Two 35 x 62 x 14 ball bearings carry a robot's turning camera head. Their outer rings sit in one aluminium bore of 61.99 mm, between a shoulder and a circlip, and this part keeps them apart. A 6 mm long spacer of 42 mm outside diameter already separates the inner rings, and a lock nut clamps it, so any difference in length between the two loads the balls. The outer rings' side faces reach inward to about 54 mm diameter, where the bearings' seals begin. The head presses axially with up to 335 N in a jolt. The room is greased and sealed. The part must slide in by hand. 100 a year.

Length is the one size that matters: it has to be 6 mm like the inner spacer, or the lock nut would push the balls against their tracks. Both faces are therefore turned parallel, and each spacer is paired by micrometer with an inner one of the same length within 0.02 mm. At the usual ±0.1 mm on each, the two could differ by 0.2 mm.

I turn it in 6061 from thick-walled tube, the same metal as the bore around it, so both grow alike with heat. The outside is 61.9 mm, which leaves 0.09 mm in the bore and lets it slide in by hand. The 56 mm inside keeps it on the rings' faces and clear of the seals.

That leaves a wall of just under 3 mm. Its flat face begins at 56.6 mm diameter, past the 0.3 mm chamfer, and the rings' flat faces end at about 60 mm, where their 1 mm corner rounding starts. So about 310 mm² bears, and 335 N gives 1.1 MPa, which is little for 6061. The chamfers also keep sharp edges from scraping the bore as the spacer slides in.

CAD program (CadQuery, mm):

```python
"""Bearing spacer."""

import cadquery as cq

B6007 = (35, 62, 14)
SPACER_H = 6
PAN_LIP = 56

result = (
    cq.Workplane("XY")
    .circle(B6007[1] / 2 - 0.05)
    .circle(PAN_LIP / 2)
    .extrude(SPACER_H)
    .faces("<Z or >Z")
    .edges()
    .chamfer(0.3)
)
```
